Design the part that ties a robot's torso to the top of its column. Datum: the centre of the loom hole in the column's top face, x to the side, y fore and aft.

The torso is two upright plates, 4 thick and 76 wide here, with inner faces at y ±25.5. Each is held by two M6 screws at x ±26, 10 above the datum, which reach 12 past the plate. The top face has M8 threads at (±29, 0), two 6 mm dowels (slotted spring pins, ISO 8752) standing up 8 at (-14, 17) and (14, -17), and the loom hole, 24 mm wide. The looms pass on upward. The bolts are tightened by a long key from above, between the plates.

Worst load: 35 N m fore and aft, from a guest's push with both arms stretched forward. The shells leave an opening of 84 x 73 round it. Needed: 12 a year.

Holes from above, front and rear meet in a small space here, and the two plate faces must be parallel, so I mill the part from a block of 6061. It is 76 x 51 x 20 mm: as wide as the plates, and exactly filling the gap between them.

Two 9 mm holes take the M8 bolts. Under 35 N m the block tries to tip over its front or rear edge, 25.5 mm from the bolts, and pulls each with 35 / 0.0255 / 2 = 690 N, which is little for an M8.

The M6 threads are 14 mm deep, so the screws don't bottom. Even the drill's point stops more than 4 mm short of the bolt holes. The dowel holes are 6.8 mm. A close 6.1 mm would be too tight: the free end of a 6 mm spring pin can open to 6.7 mm, up to 0.6 mm too wide, and the heavy torso would jam on it. The bolts, with 1 mm of play in their holes, still find their threads, and the dowels' diagonal places leave 6.6 mm of metal to the 24 mm loom hole. The dowels find the position, and the bolts then clamp it.

The model, in CadQuery:

```python
"""Torso foot."""

import cadquery as cq

PITCH = {2: 0.4, 2.5: 0.45, 3: 0.5, 4: 0.7, 5: 0.8, 6: 1, 8: 1.25}
CLEARANCE = {2: 2.4, 2.2: 2.6, 2.5: 2.9, 2.9: 3.4, 3: 3.4, 4: 4.5, 5: 5.5, 6: 6.6, 8: 9}
TORSO_GAP = 51   # between the plates; a shoulder's housing slides in with 0.1 of play
BLOCK, BLOCK_BOLTS, BLOCK_SIDE_HOLES, BLOCK_DOWELS, DOWEL_D = (76, TORSO_GAP, 20), 58, 52, [(-14, 17), (14, -17)], 6


def drilled(d, depth):
    """The room that a tapped hole takes along -y; it ends in its drill's point."""
    core, floor = d - PITCH[d], depth + 1.6 * PITCH[d]
    return (
        cq.Workplane("XY")
        .polyline([
            (0, 0), (d / 2, 0), (d / 2, -depth), (core / 2, -depth),
            (core / 2, -floor), (0, -floor - 0.3 * core),
        ])
        .close()
        .revolve(360, (0, 0, 0), (0, 1, 0))
    )


LOOM_HOLE = 24


def make_torso_foot():
    part = (
        cq.Workplane("XY")
        .box(*BLOCK, centered=(True, True, False))
        .edges("|Z").fillet(3)
        .faces(">Z").workplane(origin=(0, 0, 0))
        .hole(LOOM_HOLE)
        .faces(">Z").workplane(origin=(0, 0, 0))
        .pushPoints([(s * BLOCK_BOLTS / 2, 0) for s in (-1, 1)])
        .hole(CLEARANCE[8])
        .faces(">Z").workplane(origin=(0, 0, 0))
        .pushPoints(BLOCK_DOWELS)
        .hole(DOWEL_D + 0.8)   # a spring pin's free end opens by up to 0.7
    )
    for s in (-1, 1):
        screw = drilled(6, 14).translate((s * BLOCK_SIDE_HOLES / 2, BLOCK[1] / 2, BLOCK[2] / 2))
        part = part.cut(screw).cut(screw.rotate((0, 0, 0), (0, 0, 1), 180))
    return part


result = make_torso_foot()
```
